Belts run along both sides of a robot's forearm, and each side needs a cover that keeps dust out; that makes 800 a year. With the wrist axis as datum, x forward and the forearm's flat rim as zero height, the rim's outline is a 62 mm radius about the datum and 66 about x = −360, joined by gently hollow flanks, and its opening reaches 52 mm from the datum, 36 to either side along the belt as far back as x = −140, and 50 to either side behind that. The pulleys, 42 mm across, stand 2.5 proud of the rim, anywhere from x = 0 to −270. The rim has M4 threads at (57, 0), (0, ±57), (−118, ±56), (−277, ±56) and (−362, ±60), and M6 at (−93, ±49) and (−44, ±49).

The pulleys stand out of the forearm, so a flat sheet would foul them. I mill the cover from 7 mm plate and sink a pocket 4 deep and 80 wide in its inner face. That leaves 1.5 mm over the pulleys and 3 mm of metal, and one pocket with round ends serves every pulley position, so the same cover fits both sides.

Outside the pocket the full thickness stays as a stiff rim, which presses evenly on the sealant between its thirteen screws. The nine M4 heads sink into 4 mm counterbores; the four M6 heads stand on the surface. The outline is 0.1 inside the forearm's edge, and the outer edge is rounded by 1 mm. The M4 holes leave 0.25 of play, so the cover can still overhang by 0.15, and by more where the forearm's cast edge runs small; it is lined up by eye before the screws are tightened.

6061-T6 mills quickly and weighs a third of steel, which counts this far out on the arm.

CAD program (CadQuery, mm):

```python
"""Side cover."""

import math
import cadquery as cq

CLEAR = {3: 3.4, 4: 4.5, 5: 5.5, 6: 6.6, 8: 9, 10: 11, 12: 13.5}
FORK_R = 62
FORK_HEEL = (-360, 66)
COVER_T, COVER_POCKET, COVER_SINK = 7, (40, 4), 4
COVER_SCREWS, COVER_BOLTS = ((-362, 60), (-277, 56), (-118, 56), (0, 57)), ((-93, 49), (-44, 49))  # M4, sunk; M6, standing proud


def grown(circles, by):
    return [(x, y, r + by) for x, y, r in circles]


def mirrored(lower):
    """The circles of an outline that is symmetric about x, from those of its lower half."""
    return [*lower, *((x, -y, r) for x, y, r in lower[::-1] if y)]


def arcs(circles):
    """A band pulled anticlockwise round circles (x, y, r; r < 0 in a hollow corner): where it meets, rounds and leaves each."""
    normals = [math.atan2(v - y, u - x) - math.acos(max(-1, min(1, (r - s) / math.hypot(u - x, v - y))))
               for (x, y, r), (u, v, s) in zip(circles, [*circles[1:], circles[0]])]
    spans = [(a, (b - a) % math.tau if r > 0 else -((a - b) % math.tau)) for (_, _, r), a, b in zip(circles, [normals[-1], *normals], normals)]
    return [[(x + r * math.cos(a + f * turn), y + r * math.sin(a + f * turn)) for f in (0, 0.5, 1)] for (x, y, r), (a, turn) in zip(circles, spans)]


def outline(circles):
    """The wire of that band: lines and tangent arcs."""
    (start, middle, end), *bends = arcs(circles)
    band = cq.Workplane("XY").moveTo(*start).threePointArc(middle, end)
    for a, m, b in bends:
        band = band.lineTo(*a).threePointArc(m, b)
    return band.close()


COVER_SPOTS = [(FORK_R - 5, 0), *COVER_SCREWS, *((x, -z) for x, z in COVER_SCREWS)]
COVER_BOLT_SPOTS = [(x, way * z) for x, z in COVER_BOLTS for way in (1, -1)]


def fork_outline():
    """The side view of the covers and their pads."""
    x, r = FORK_HEEL
    return mirrored([(x, 0, r), (x + 84, -FORK_R - 300, -300), (0, 0, FORK_R)])


COVER_SINK_D = 7.5
COVER_EDGE = 1


def cover_outline():
    return grown(fork_outline(), -0.1)


def cover_pocket():
    """Room for the pulleys."""
    r, depth = COVER_POCKET
    return (
        cq.Workplane("XY")
        .center(FORK_HEEL[0] / 2, 0)
        .slot2D(-FORK_HEEL[0] + 2 * r, 2 * r)
        .extrude(depth)
    )


def make_side_cover():
    return (
        outline(cover_outline())
        .extrude(COVER_T)
        .faces(">Z").edges().fillet(COVER_EDGE)
        .cut(cover_pocket())
        .faces(">Z").workplane(origin=(0, 0, 0))
        .pushPoints(COVER_SPOTS)
        .cboreHole(CLEAR[4], COVER_SINK_D, COVER_SINK)
        .faces(">Z").workplane(origin=(0, 0, 0))
        .pushPoints(COVER_BOLT_SPOTS)
        .hole(CLEAR[6])
    )


result = make_side_cover()
```
